Two swivel castors carry the tip of a truck's load leg, and they share the load through a rocking plate. Design that plate, 90 a year.

From its centre, the castors' pivots lie 90 mm forward and 90 mm back. Each has a 104 × 104 mm top plate with M8 threads on an 80 mm square. The rocker's crossbar, 30 mm wide, runs across the middle and has M8 threads 25 mm each side of centre. All of these lie against the underside.

The leg puts 5.0 kN on the crossbar. The rollers trail 40 mm and may point any way. The plate tilts by 2.1° in an opening 292 × 174 mm with 12 mm corners. Its underside then meets a stop block on either side: the blocks begin 80 mm from the centreline, reach 83 mm forward and back, and lie 3 mm below the level plate. A fork comes down to 17 mm above the plate's underside, and nothing may touch it. The floor is often wet.

The worst case is both castors trailing outward: 2.5 kN then acts 130 mm from the centre on each side. The crossbar hangs from its two screws, so the plate is bent most along their row, with 2.5 kN × 130 mm = 325 Nm. Two countersinks of 18 mm leave 134 × 10 mm there, and the stress is about 145 MPa, comfortable for S355.

The thickness also suits the room above. The top lies 10 mm up, and at full tilt the end rises another 5 mm, which leaves about 2 mm under the fork. So no screw head may stand proud: all ten holes are countersunk for M8.

At 284 × 170 mm with 10 mm corners, the plate covers both castor plates, reaches 5 mm over the stop blocks and keeps 4 mm of air at the ends and 2 mm at the sides. It is a flat laser-cut blank, drilled and countersunk, then zinc plated against the wet.

The model, in CadQuery:

```python
"""Rocker plate. Shares the leg's 5.0 kN between the castors. With both trailing the same way, one takes 3.6 kN of the 3.9 that it may."""

import cadquery as cq

ROCKER_X = -665
ROCKER_HALF = 85
ROCKER_T = 10
CASTOR_PITCH = 180
CASTOR_PLATE = 104
CASTOR_HOLES = 80
CASTOR_X = (ROCKER_X - CASTOR_PITCH / 2, ROCKER_X + CASTOR_PITCH / 2)
SIDES = (-1, 1)


def square_of(long, wide=None, centre=(0, 0)):
    return [(centre[0] + i * long / 2, centre[1] + j * (wide or long) / 2) for i in SIDES for j in SIDES]


def countersinks(body, size, diameter, spots):
    """Holes for ISO 10642 heads."""
    head = 1.12 * size
    return body.faces(">Z").workplane(origin=(0, 0, 0)).pushPoints(spots).cskHole(diameter, 2 * head, 90)


CASTOR_BOLTS = [spot for x in CASTOR_X for spot in square_of(CASTOR_HOLES, centre=(x - ROCKER_X, 0))]
ROCKER_BOLTS = [(0, s * 25) for s in SIDES]

long = (CASTOR_PITCH + CASTOR_PLATE) / 2
plate = (
    cq.Workplane("XY")
    .box(2 * long, 2 * ROCKER_HALF, ROCKER_T, centered=(True, True, False))
    .edges("|Z")
    .fillet(10)
)
plate = countersinks(plate, 8, 9, CASTOR_BOLTS + ROCKER_BOLTS)

result = plate
```
